- The structural base of a small humanoid's foot: it spreads the ankle's load over the floor.
- Datum: the ankle centre, 38 above the floor; y to the back, z up.
- Below: a bonded sole, whose top is at z -32.
- Above: an ankle bracket with a flat base at z -25, x ±19, y -22 to 35, held by M4 screws at x ±14, y -17 and 27.
- Around: a moulded shoe cover whose 2 mm wall stands at z -23, along an outline 78 wide at the toe, from y -113.5 to 61.5. Its four 7.4 mm bosses end at z -28, at x ±20, y -62 and 48; each takes an M3 screw from below.
- Screw heads must not touch the sole.
- Worst load: the whole robot on the toe edge, 220 N.
- 2,000 a year, for indoor floors.

The toe load bends this plate like a short cantilever, and every gram here swings with the leg. So I want depth at the edges and little in the middle.

I mill it from 6061 in two set-ups, 79 x 176 and 9 high. A 4 mm rim at full height carries the shoe's wall. Inside it the deck is 2 lower, and the bracket's screws sit in 7 mm of metal. Four pockets go down to a 4 mm floor, and a 6 mm rib stays between the two front ones.

At the front pockets the toe load makes 220 N x 74 mm = 16 N m. The ribbed section there sees about 64 MPa, far below 6061's yield.

The shoe's bosses stand on the pocket floors. Their screws come from below in counterbores, with the heads about 1 mm short of the sole.

The model, in CadQuery:

```python
"""Foot plate."""

import cadquery as cq

ANKLE_HEIGHT = 38
CLEARANCE = {2: 2.3, 3: 3.4, 4: 4.5, 5: 5.5}
COUNTERBORE = {2: 4.4, 3: 6.2, 4: 7.6, 5: 9.2}


def grid(us, vs):
    return [(u, v) for u in us for v in vs]


def both(size):
    return -size, size


def panel(u0, u1, v0, v1, radius):
    """A pocket between two pairs of limits, from the floor to the deck."""
    return (
        cq.Workplane("XY", origin=((u0 + u1) / 2, (v0 + v1) / 2, FOOT_FLOOR))
        .box(u1 - u0, v1 - v0, FOOT_DECK - FOOT_FLOOR, centered=(True, True, False))
        .edges("|Z")
        .fillet(radius)
    )


TOE, HEEL, FOOT_X, SOLE_THICK, FOOT_DECK, FOOT_FLOOR = -114, 62, 39, 6, -23, -28
SOLE_TOP = SOLE_THICK - ANKLE_HEIGHT
BRACKET_SCREW_D, BRACKET_SPOTS = 4, grid(both(14), (-17, 27))
SHOE_SCREW_D, SHOE_GRIP, SHOE_SPOTS = 3, 1.4, grid(both(20), (-62, 48))


def foot_outline(width=FOOT_X, toe=TOE, heel=HEEL, corner=30, inset=0.0):
    w, r = width - inset, corner - inset
    corners = [(-w - 1, toe + inset), (w + 1, toe + inset), (w - 2, heel - inset), (2 - w, heel - inset)]
    return (
        cq.Sketch()
        .polygon(corners + corners[:1])
        .vertices("<Y")
        .fillet(r)
        .reset()
        .vertices(">Y")
        .fillet(r - 6)
        .reset()
    )


plate = cq.Workplane("XY", origin=(0, 0, SOLE_TOP)).placeSketch(foot_outline()).extrude(FOOT_DECK - SOLE_TOP)
plate = plate.cut(cq.Workplane("XY", origin=(0, 0, FOOT_DECK - 2)).placeSketch(foot_outline(inset=4)).extrude(2))

for pocket in ((-31, -3, -102, -27, 13), (3, 31, -102, -27, 13), (-28, 28, -9, 19, 13), (-25.5, 25.5, 40, 53, 6)):
    plate = plate.cut(panel(*pocket))

# Tapped holes for the bracket
plate = (
    plate.copyWorkplane(cq.Workplane("XY", origin=(0, 0, FOOT_DECK)))
    .pushPoints(BRACKET_SPOTS)
    .hole(BRACKET_SCREW_D)
)

# Clearance holes for the shoe, counterbored from below
underside = cq.Plane(origin=(0, 0, SOLE_TOP), xDir=(-1, 0, 0), normal=(0, 0, -1))
plate = (
    plate.copyWorkplane(cq.Workplane(underside))
    .pushPoints(SHOE_SPOTS)
    .cboreHole(CLEARANCE[SHOE_SCREW_D], COUNTERBORE[SHOE_SCREW_D], FOOT_FLOOR - SHOE_GRIP - SOLE_TOP)
)

result = plate
```
